The dirt bin of a robot vacuum cleaner empties through a hinged door in its floor. Air leaking in past this door costs suction, so the gap round it has to be sealed. Production is 500,000 robots a year.

- A skirt on the door stands inside the bin's walls, with a gap of 4.9 mm to them all round at the sealing level.
- At that level the walls lie 79.1 mm behind the robot's centre at the front, 80.9 mm to its right and 37.2 mm to its left, stepping out to 57.4 mm from 133.5 mm behind the centre, where a filter box ends. The front left corner is cut off by 4.8 mm. The rear wall is an arc of 162.9 mm radius about the centre.
- The skirt's edge offers a land 2.6 mm high.
- The bin is about 1 kPa below the air outside.
- The door sags slightly under 0.2 kg of dirt, and must still close with a light push.
- Grit, hair and tap water.

A face seal under the door would open as soon as the door sags. This one wipes the bin's upright walls instead, so a small sag only slides it along them.

It is a closed ring that follows the skirt. A band 1 mm thick and 2.6 mm high covers the land and gives the glue its area. From the band's edge a lip 0.9 mm thick reaches outward. It is drawn 0.3 mm larger than the walls all round, so it bends lightly against them and adds little to the closing force.

EPDM of 40 Shore A is soft enough for so thin a lip, and water doesn't harm it. The ring is pressed in a shut mould parted at its flat face. Lip and band share that face, so there is no undercut, and the ring comes out without a joint that could leak.

The model, in CadQuery:

```python
"""Door seal. A band round the skirt's edge, Shore A 40, with a thin lip that the bin's walls bend.

The origin is the robot's centre, at its top. +z points to its underside, so the ring is drawn upside down; -y is the robot's front, +x its right side.
"""

import math
import cadquery as cq

WALL = 2
DRAFT = 0.6  # degrees
BODY_R = 165
BIN_Z = 16.7
BIN_FRONT = 77
BIN_LEFT = -59.5
BIN_RIGHT = 83
BIN_STEP_X = -39.3
SKIRT_GAP = 4.4
SEAL_Z = 63.5
SEAL_H = 2.6
SEAL_LIP = 0.9
SEAL_SQUEEZE = 0.3


def lean(height):
    return height * math.tan(math.radians(DRAFT))


FILTER_BOX_Y1 = 134


def bin_room(inset=0):
    """The dirt's room, seen from below."""
    w = 2.6 + inset
    corner = 4.5 - inset * (2 - math.sqrt(2))  # cut off, round the cheek of the door's hinge
    r = BODY_R - w
    left, right = BIN_LEFT + w, BIN_RIGHT - w
    step_x, front = BIN_STEP_X + w, BIN_FRONT + w
    return (
        cq.Workplane("XY", origin=(0, 0, SEAL_Z))
        .moveTo(step_x, front + corner)
        .lineTo(step_x + corner, front)
        .lineTo(right, front)
        .lineTo(right, math.sqrt(r**2 - right**2))
        .threePointArc((0, r), (left, math.sqrt(r**2 - left**2)))
        .lineTo(left, FILTER_BOX_Y1 + inset)
        .lineTo(step_x, FILTER_BOX_Y1 + inset)
        .close()
    )


def skirt_plan(grow=0):
    """The outside of the door's skirt."""
    return bin_room(SKIRT_GAP - grow)


lip = bin_room(-lean(SEAL_Z - BIN_Z - WALL)).offset2D(SEAL_SQUEEZE, "arc").extrude(SEAL_LIP)

result = (
    skirt_plan(1)
    .extrude(SEAL_H)
    .union(lip)
    .cut(skirt_plan().extrude(SEAL_H))
)
```
